A wall-hung electronics cabinet of 33.6 kg needs a piece across its rear that drops onto a wall bracket. The people hanging it can't see the bracket.

Heights count from the line where the piece rests on the hooks, x from the middle.
- Bracket: a flat plate that the piece lies against, with four hooks 40 wide at x = ±54 and ±162. They lean out 35° from the plate, and their tips rise 13 above the line.
- Cabinet: a sheet hood 417 wide outside. Each flank has two M4 threads, 35 in front of the bracket's plate, at heights −22 and +8.
- A panel on the same hood ends 28.8 below the line.
- It must catch when offered 10 mm to either side, and rest only at its proper height.
- Proof load 1,320 N, four times the weight.
- Outdoors under eaves; 60,000 a year.

The load comes in at the hood's two flanks and leaves at four hooks, so this is a beam with notches in it. I make it a channel of 2 mm S355, with sides 46 deep that straddle the hood. It is pierced and blanked, folded and powder coated.

The notches are open below, so nothing but their seats can rest on a hook. They are 68 wide at the mouth and 44 at the seat: 14 mm of error to either side is led to the middle.

A plain web would be only 16 mm high above each seat. With the hooks sharing evenly, the bending at the inner ones is 660 × 155.5 − 330 × 108 = 67,000 N mm. The web alone, 85 mm³, would see nearly 800 N/mm² and yield. A lip 22 deep folded along the top raises the section to about 250 mm³, which brings it to about 270, under the steel's 355. The lip clears the hooks' tips by about 7 mm.

The part in OpenSCAD (millimetres):

```openscad
/* Hanger. Its notches are open below, so that only their seats can lie on the hooks; their flanks lead the hooks to the middle.
   y points up, from 6 below the line where the piece rests on the hooks; z points from the bracket's plate to the cabinet. */

$fn = 96;
eps = 0.01;

WIDTH = 422;
DEPTH = 279;
CLEAR_4 = 4.5;
PUNCH_R = 1;
RELIEF = 1.2;
COVER_T = 1.5;
SKIRT_PLAY = 1;
PAN_T = 2;
PAN_FRONT_Y = 231;
PAN_LIP = 22;
BRACKET_T = 2;
HANGING_BEND_R = 3;
PAN_Y = DEPTH - BRACKET_T;
// Heights here count from the lower edge of the cabinet's front; the line where the piece rests on the hooks is at HOOK_SEAT_H.
HANGER_RIGHT = WIDTH / 2 - COVER_T - SKIRT_PLAY + PAN_T;
HANGER_LOW = 547;
HANGER_HIGH = 591;
HANGER_MIDDLE = (HANGER_LOW + HANGER_HIGH) / 2;
PAN_SCREW_Y = 242;
HANGER_SCREWS_H = row(568, 30, 2);
HOOKS_X = row(0, 108, 4);
HOOK_W = 40;
HOOK_SEAT_H = 575;
HOOK_PLAY = 2;
HOOK_MOUTH_W = 68;

function row(middle, pitch, count) =
    [for (k = [0 : count - 1]) middle + pitch * (k - (count - 1) / 2)];

function arc(centre, r, from, to, steps = 24) =
    [for (i = [0 : steps])
        let (a = from + (to - from) * i / steps)
        centre + r * [cos(a), sin(a)]];

// The section of a sheet t thick that runs from the middle to end, then bends up to top, with inside radius r.
module folded(end, top, t, r) {
    centre = [end - t - r, t + r];
    polygon(concat(
        [[-eps, 0]],
        arc(centre, r + t, 270, 360),
        [[end, top], [end - t, top]],
        arc(centre, r, 360, 270),
        [[-eps, t]]
    ));
}

// What lies between a corner at the origin and its rounding.
module spandrel(r) {
    difference() {
        translate([-eps, -eps]) square(r + eps);
        translate([r, r]) circle(r);
    }
}

// A channel that straddles the hood, with a lip along its top; its back is z = 0.
module pan(right, half, screws_y, r) {
    reach = PAN_Y - PAN_FRONT_Y;
    lip_y = half + RELIEF + r + PAN_T;
    lip_x = right - PAN_T - r - RELIEF;

    difference() {
        rotate([90, 0, 0])
            linear_extrude(2 * half, center = true)
                for (m = [0, 1]) mirror([m, 0]) folded(right, reach, PAN_T, r);

        // rounded corners of the sides
        rotate([90, 0, 90])
            linear_extrude(2 * right + 2, center = true)
                for (m = [0, 1]) mirror([m, 0])
                    translate([-half, reach]) mirror([0, 1]) spandrel(PUNCH_R);

        // screw holes
        for (y = screws_y)
            translate([0, y, PAN_Y - PAN_SCREW_Y])
                rotate([0, 90, 0]) cylinder(h = 2 * WIDTH, d = CLEAR_4, center = true);
    }

    // lip
    difference() {
        rotate([90, 0, 90])
            linear_extrude(2 * lip_x, center = true)
                folded(lip_y, PAN_LIP, PAN_T, r);
        rotate([90, 0, 0])
            linear_extrude(2 * lip_y + 2, center = true)
                for (m = [0, 1]) mirror([m, 0])
                    translate([-lip_x, PAN_LIP]) mirror([0, 1]) spandrel(PUNCH_R);
    }

    // rounded inner corners beside the lip
    linear_extrude(PAN_T)
        for (m = [0, 1]) mirror([m, 0])
            translate([lip_x, half]) spandrel(PUNCH_R);
}

// A notch with a rounded seat and a rounded mouth.
module notch(top, seat, mouth, r) {
    flank = atan2(seat - mouth, HOOK_MOUTH_W / 2 - top);
    d = r * tan(flank / 2);
    side = concat(
        [[HOOK_MOUTH_W / 2 + d, mouth - 1]],
        arc([HOOK_MOUTH_W / 2 + d, mouth + r], r, 270, 270 - flank),
        arc([top - d, seat - r], r, 90 - flank, 90)
    );
    polygon(concat(
        side,
        [for (i = [len(side) - 1 : -1 : 0]) [-side[i][0], side[i][1]]]
    ));
}

top = HOOK_W / 2 + HOOK_PLAY;
seat = HOOK_SEAT_H - HANGER_MIDDLE;
mouth = HANGER_LOW - HANGER_MIDDLE;

difference() {
    pan(HANGER_RIGHT, (HANGER_HIGH - HANGER_LOW) / 2,
        [for (h = HANGER_SCREWS_H) h - HANGER_MIDDLE], HANGING_BEND_R);
    for (x = HOOKS_X)
        translate([x, 0, -eps])
            linear_extrude(PAN_T + 2 * eps) notch(top, seat, mouth, HOOK_PLAY);
}
```
